This tube carries CO2 at up to 93 bar from a dryer's bleed solenoid to its metering valve and is to hold 207 bar; 40 are made a year. Both twin-ferrule sockets take 3.2 mm tube 12 mm deep and open downward, the valve's floor lying 217 mm right, 404 mm to the front and 24 mm above the solenoid's, which is the datum. Two tubes run from front to rear, one some 150 mm to the right with its underside 21 mm below the datum, the other 119 mm to the right with its top 31.4 mm below; a third, 3.2 mm thick and 27 mm below the datum, runs from 42 to 199 mm right at 36 mm in front, then forward to 234 mm in front, and slants to a riser 217 mm right and 309 mm in front.

The route is the real task, as the pressure is easily held: a 0.7 mm wall sees 20.7 x 3.2 / (2 x 0.7) = 47 MPa at 207 bar, and annealed 316L yields near 200 MPa.

Between the tubes that cross above and below there are 10.4 mm. I run this one 27 mm under the datum, which leaves 4.4 mm over it and 2.8 mm under it.

The direct way to the valve, straight forward at 217 mm to the right, would hit the neighbour's riser. So the long leg stays at 189 mm, 6.8 mm inside the neighbour, and steps the last 28 mm across only beyond the riser, under its own valve.

That makes five square bends on a 9.5 mm radius. Even the shortest leg keeps 9 mm of straight tube between bends for the bender to grip. Both ends point up, so the finished tube is pushed into its fittings from below in one movement. One bent piece also avoids joints that could leak.

The part in build123d (millimetres):

```python
"""Bleed tube."""

import math
from build123d import *

UP, DOWN, LEFT, RIGHT, FRONT, REAR = (0, 0, 1), (0, 0, -1), (-1, 0, 0), (1, 0, 0), (0, -1, 0), (0, 1, 0)
ORIGIN = (0, 0, 0)
SIDES = (-1, 1)


def at(origin, z=UP, x=None):
    """The place of a piece whose own z and x point along z and x."""
    return Location(Plane(origin, x_dir=x, z_dir=z))


def polar(radius, angle, z=0):
    return (radius * math.cos(math.radians(angle)), radius * math.sin(math.radians(angle)), z)


def radial(radius, angle, z):
    """A place on an upright cylinder: z outward, x downward."""
    return at(polar(radius, angle, z), polar(1, angle), DOWN)


def point(place, x=0, y=0, z=0):
    return tuple(round(v, 4) for v in (place * Pos(x, y, z)).position)


FRAME_X = 203
PANEL_T = 2
HOOD_Y = 370
HOOD_T = 12
DECK_Z = 927
SLOPE, FOOT_Y = 34, -8
SERVICE_Z, INLET_Y, COOL_EXHAUST_Y, VENT_EXHAUST_Y = 855, 52, 204, 298
SAFETY_X, SAFETY_Z = (-168, 105, 140), 902  # rear outlets of the bursting disc, the relief valve and the condenser's relief
DECK_Y = -190
DECK_T = 5
DECK = Pos(0, DECK_Y, DECK_Z)
METERING_X, METERING_PITCH = 158, 95
METERING_OUTLET_Z = -27
METERING_BODY = 30
METERING_INLET_Z = -56
METERING = [DECK * at((METERING_X, k * METERING_PITCH, -DECK_T), UP, LEFT) for k in (-1, 0, 1)]  # fill, bleed, purge
CONSOLE = Pos(0, FOOT_Y, DECK_Z) * Rot(SLOPE, 0, 0)
GAUGE_X = 131
GAUGE_Y = 121
GAUGE_DEPTH = 30
GAUGE_STEM = 24
BEZEL_GAP = 1.3
GAUGES = [CONSOLE * Pos(x * GAUGE_X, GAUGE_Y, BEZEL_GAP) for x in SIDES]
CHAMBER_X = -38
CHAMBER_H = 76
CHAMBER = DECK * Pos(CHAMBER_X, 0)
OUTLET_X = 21
PORT_Z = -19
PORT_FACE = 87
FILL_ANGLE = 300
DISC_ANGLE = 136
RELIEF_ANGLE = 46
FILL_FACE, FILL_SWIRL = 85, 20  # the inlet is slanted, so that the liquid circles the holder
FILL_PORT = at(polar(FILL_FACE, FILL_ANGLE, PORT_Z), polar(1, FILL_ANGLE + FILL_SWIRL), DOWN)
CHILL_X = 34
CHILL_Z = -62
CHILL_FACE = 72
ADAPTER_L = 20  # brings the passage's elbows out to where they can turn
UNDERSIDE = CHAMBER * Pos(0, 0, -CHAMBER_H)
DISC, RELIEF = [CHAMBER * radial(PORT_FACE, angle, PORT_Z) for angle in (DISC_ANGLE, RELIEF_ANGLE)]
DISC_L = 40
TUBE_D, BIG_TUBE_D = 3.2, 6  # 1/8 inch and 6 mm tube
TUBE_WALL, TUBE_BEND = {TUBE_D: 0.7, BIG_TUBE_D: 1}, {TUBE_D: 9.5, BIG_TUBE_D: 15}
SOCKET = {TUBE_D: 12, BIG_TUBE_D: 15}
SOCKET_FLOOR = 10
ELBOW_REACH = 18
INLINE_L, TEE_L, TEE_BRANCH, STUB_L = 36, 30, 14, 23
RELIEF_L = 54
VALVE_RAIL_Y = 250
VALVE_RAIL_Z = 852
SOLENOID_X = (-112, 60, CHAMBER_X - OUTLET_X, CHAMBER_X + OUTLET_X)  # cool, fill, bleed, purge
SOLENOID_L = 36
SOLENOID_PORT_Z = 12
SOLENOIDS = [Pos(x, VALVE_RAIL_Y, VALVE_RAIL_Z) for x in SOLENOID_X]
PORT_PLATE_X = 180
INLET_BARREL = 8  # the filter's bulkhead reaches this far behind the port plate
CONDENSER_H = 182
CONDENSER_Z = 570
CONDENSER_TOP_H = 12
CONDENSER_BOTTOM_H = 33
SUMP_SEAT = 8
COUPLING_L = 16
COUPLING_PROUD = 6
CONDENSER_X, CONDENSER_Y = 118, -274
CONDENSER = Pos(CONDENSER_X, CONDENSER_Y, CONDENSER_Z)
CONDENSER_LID = CONDENSER * Pos(0, 0, CONDENSER_H + CONDENSER_TOP_H)
CONDENSER_INLETS, CONDENSER_SAFETY, CONDENSER_VENT = ((-18, 14), (-2, -24)), (12, 14), (42, 0)  # bleed and purge come in
DRAIN_Y = -222
DRAIN_VALVE_Z = 474
DRAIN_BODY = 32
DRAIN_VALVE = at((FRAME_X - PANEL_T, DRAIN_Y, DRAIN_VALVE_Z), RIGHT, DOWN)
FILL_ELBOW = CHAMBER * FILL_PORT
STUBS = [DISC * Pos(0, 0, DISC_L), RELIEF * Pos(0, 0, RELIEF_L)]
UNIONS = [place * Pos(0, 0, STUB_L) for place in STUBS]  # they pull off their stubs without turning, and disc holder and relief valve then unscrew under the deck
CHILL_INLET, CHILL_OUTLET = [CHAMBER * at((s * CHILL_X, CHILL_FACE, CHILL_Z), REAR, DOWN) for s in SIDES]
CHILL_ELBOWS = [place * Pos(0, 0, ADAPTER_L) for place in (CHILL_INLET, CHILL_OUTLET)]
FLOOR_OUTLETS = [UNDERSIDE * at((s * OUTLET_X, 0, 0), DOWN) for s in SIDES]
METERING_OUTLETS = [place * at((METERING_BODY / 2, 0, METERING_OUTLET_Z), RIGHT, DOWN) for place in METERING]
GAUGE_TEE = METERING_OUTLETS[0] * Pos(0, 0, INLINE_L)  # behind the fill's check valve, where only clean CO2 enters the gauge's tube
METERING_ELBOWS = [GAUGE_TEE * Pos(0, 0, TEE_L), METERING_OUTLETS[1] * Pos(0, 0, INLINE_L)]
SOLENOID_OUTLETS = [place * at((0, -SOLENOID_L / 2, SOLENOID_PORT_Z), FRONT, DOWN) for place in SOLENOIDS]
CHECKS = [*METERING_OUTLETS[:2], SOLENOID_OUTLETS[3]]  # the purge's lies ahead of its needle, where the CO2 is still liquid
SOLENOID_ELBOWS = [*SOLENOID_OUTLETS[:3], CHECKS[2] * Pos(0, 0, INLINE_L)]
SOLENOID_INLETS = [place * at((0, SOLENOID_L / 2, SOLENOID_PORT_Z), REAR, DOWN) for place in SOLENOIDS]
SOLENOID_FEEDS = [place * Pos(0, 0, z) for place, z in zip(SOLENOID_INLETS, (0, TEE_L, INLINE_L, INLINE_L))]
BULKHEADS = [at((PORT_PLATE_X, y, SERVICE_Z), LEFT, DOWN) for y in (INLET_Y, COOL_EXHAUST_Y, VENT_EXHAUST_Y)]
INLET_ELBOW = BULKHEADS[0] * Pos(0, 0, INLET_BARREL)
SAFETY_OUTLETS = [at((x, HOOD_Y - HOOD_T, SAFETY_Z), FRONT, DOWN) for x in SAFETY_X]
COUPLINGS = [
    *[CONDENSER_LID * Pos(*xy, COUPLING_PROUD) for xy in (*CONDENSER_INLETS, CONDENSER_SAFETY, CONDENSER_VENT)],
    CONDENSER * at((0, 0, SUMP_SEAT - CONDENSER_BOTTOM_H - COUPLING_L), DOWN),
]
CONDENSER_RELIEF = COUPLINGS[2]
CONDENSER_PORTS = [*COUPLINGS[:2], CONDENSER_RELIEF * Pos(0, 0, INLINE_L)]
SUMP_PORTS = [COUPLINGS[4], DRAIN_VALVE * at((0, 0, -DRAIN_BODY), DOWN)]


def socket(place, reach=ELBOW_REACH):
    """The floor of an elbow's tube socket."""
    return point(place, SOCKET_FLOOR, 0, reach)


def tube_run(start, end, z, *turns):
    """Corners of a tube that leaves both sockets upright and runs at height z; each turn gives the new x or y."""
    corners = [start, (start[0], start[1], z)]
    for axis, value in turns:
        x, y, _ = corners[-1]
        corners.append((value, y, z) if axis == "x" else (x, value, z))
    return [*corners, (end[0], end[1], z), end]


LEVEL = (858, 847, 836, 827, 821, 815, 809)
FEED, LEAVE, CHILL, METERED, SAFETY = ([socket(p) for p in places] for places in (SOLENOID_FEEDS, SOLENOID_ELBOWS, CHILL_ELBOWS, METERING_ELBOWS, SAFETY_OUTLETS))
NEEDLE = [point(place, z=METERING_INLET_Z + SOCKET[TUBE_D]) for place in METERING]
FLOOR, TRAP, SUMP = ([point(p, z=SOCKET_FLOOR) for p in places] for places in (FLOOR_OUTLETS, CONDENSER_PORTS, SUMP_PORTS))
SUPPLY_TEE = socket(SOLENOID_INLETS[1], TEE_BRANCH)
GAUGE_SOCKET, GAUGE_KNEE = [point(GAUGES[0], z=-GAUGE_DEPTH - GAUGE_STEM + z) for z in (SOCKET[TUBE_D], -16)]
GAUGE_BRANCH, GAUGE_LANE_X = socket(GAUGE_TEE, TEE_BRANCH), 40
TUBES = {
    "Condenser relief tube": tube_run(TRAP[2], SAFETY[2], LEVEL[0]),
    "Chamber fill tube": tube_run(METERED[0], socket(FILL_ELBOW), LEVEL[0]),
    "Bleed exhaust tube": tube_run(METERED[1], TRAP[0], LEVEL[1]),
    "Purge exhaust tube": [*[point(METERING_OUTLETS[2], z=z) for z in (SOCKET_FLOOR, 46)], (*TRAP[1][:2], LEVEL[3]), TRAP[1]],  # dry ice from the needle falls to the condenser past no valve or elbow
    "Relief tube": tube_run(socket(UNIONS[1], SOCKET_FLOOR), SAFETY[1], LEVEL[2]),
    "Disc tube": tube_run(socket(UNIONS[0], SOCKET_FLOOR), SAFETY[0], LEVEL[2]),
    "Gauge tube": [GAUGE_BRANCH, *[(*xy, LEVEL[2]) for xy in (GAUGE_BRANCH[:2], (GAUGE_LANE_X, GAUGE_KNEE[1]), GAUGE_KNEE[:2])], GAUGE_KNEE, GAUGE_SOCKET],
    "Purge tube": tube_run(LEAVE[3], NEEDLE[2], LEVEL[3], ("x", 140), ("y", -20)),
    "Bleed tube": tube_run(LEAVE[2], NEEDLE[1], LEVEL[3], ("y", 150), ("x", 130), ("y", NEEDLE[1][1])),
    "Link tube": tube_run(FEED[1], FEED[0], LEVEL[3], ("x", FEED[0][0])),
    "Fill tube": tube_run(LEAVE[1], NEEDLE[0], LEVEL[4], ("y", -240), ("x", METERING_X)),
    "Cool tube": tube_run(LEAVE[0], CHILL[0], LEVEL[4], ("y", -30), ("x", CHILL[0][0])),
    "Supply tube": tube_run(socket(INLET_ELBOW), SUPPLY_TEE, LEVEL[5], ("x", 110), ("y", SUPPLY_TEE[1])),
    "Bleed feed tube": tube_run(FLOOR[0], FEED[2], LEVEL[6]),
    "Purge feed tube": tube_run(FLOOR[1], FEED[3], LEVEL[6]),
    "Cool exhaust tube": tube_run(CHILL[1], socket(BULKHEADS[1]), LEVEL[6], ("y", COOL_EXHAUST_Y)),
    "Sump tube": [SUMP[0], (CONDENSER_X, CONDENSER_Y, DRAIN_VALVE_Z), (CONDENSER_X, DRAIN_Y, DRAIN_VALVE_Z), SUMP[1]],
}
BIG_TUBES = ("Condenser relief tube", "Bleed exhaust tube", "Purge exhaust tube", "Relief tube", "Disc tube", "Sump tube")
TUBE_SIZE = {name: BIG_TUBE_D if name in BIG_TUBES else TUBE_D for name in TUBES}


def pipe(corners, d, inside, radius):
    """A bent tube or hose, its origin at the first corner."""
    corners = [Vector(corner) - Vector(corners[0]) for corner in corners]
    with BuildPart() as part:
        with BuildLine() as path:
            FilletPolyline(*corners, radius=radius)
        with BuildSketch(Plane(ORIGIN, z_dir=corners[1])):
            Circle(d / 2)
            Circle(inside / 2, mode=Mode.SUBTRACT)
        sweep(path=path.wire())
    return part.part


name = "Bleed tube"

d = TUBE_SIZE[name]

result = pipe(TUBES[name], d, d - 2 * TUBE_WALL[d], TUBE_BEND[d])
```
